- Lower slide bearing of a pallet handler that shifts sideways on a steel bar, ±100 mm at 60 mm/s.
- It fills the gap between the handler's frame and the bar's front face, 13 mm, and needs a little play.
- Datum: the bar's lower edge. The frame has two M6 threads 22 mm above it, 56 mm apart.
- A window in the frame begins 45 mm above the edge and gives access from there.
- Farther out, the frame's lower hooks, of steel, stand 12 mm off the frame in front of the bar.
- Presses on the bar with up to 40 kN.
- Must be greased in place and replaced when worn.
- 60 a year.

High load, slow movement and grease point to bronze on steel. I make the pad 120 x 40 mm. Less its screw holes, 40 kN spreads over about 4400 mm², or 9 MPa, which greased phosphor bronze bears at 60 mm/s.

The thickness is milled to 12.5 mm and leaves 0.5 mm of play. The pad's top comes 42 mm above the bar's edge, just under the window.

Two countersunk M6 screws hold it. Their heads lie 1 mm below the sliding face, but the frame's lower hooks touch the bar first, once 0.5 mm has worn away and the pad is 12 mm thick. It must be replaced before that, at 12.1 mm.

A threaded hole in the top takes a grease nipple, reached through the window. Its axis is only 6.25 mm from the bar, too close for a grease gun's usual 15 mm coupler on a straight nipple, so it must be a 45° nipple that faces the window. The threaded hole meets a 4 mm cross hole that brings grease to the middle of the sliding face.

The model, in CadQuery:

```python
"""Shift pad. y = 0 lies on the frame, and the bar is toward +y; z = 0 is the height of the screws, 22 mm above the bar's lower edge."""

import cadquery as cq

SHIFT_PAD_L = 120
SHIFT_PAD_T = 12.5


def blind(d, depth, place):
    """A hole drilled down from place that ends in the drill's point."""
    return (
        cq.Workplane("XZ", origin=place)
        .polyline([(0, 0), (d / 2, 0), (d / 2, -depth), (0, -depth - 0.3 * d)])
        .close()
        .revolve(360, (0, 0), (0, 1))
    )


HOOK_HOLES = (-28, 28)
WEAR = 1


def make_shift_pad():
    # runs greased
    pad = (
        cq.Workplane("XY")
        .box(SHIFT_PAD_L, SHIFT_PAD_T, 40, centered=(True, False, True))
        .faces(">Y")
        .workplane(origin=(0, 0, 0))
        .pushPoints([(x, 0) for x in HOOK_HOLES])
        .cskHole(6.6, 2 * (1.12 * 6 + WEAR), 90)
    )
    pad = pad.cut(blind(6, 22, (0, SHIFT_PAD_T / 2, 20)))  # grease way
    return pad.cut(cq.Workplane("XZ", origin=(0, 0, 2)).circle(4 / 2).extrude(-SHIFT_PAD_T))


result = make_shift_pad()
```
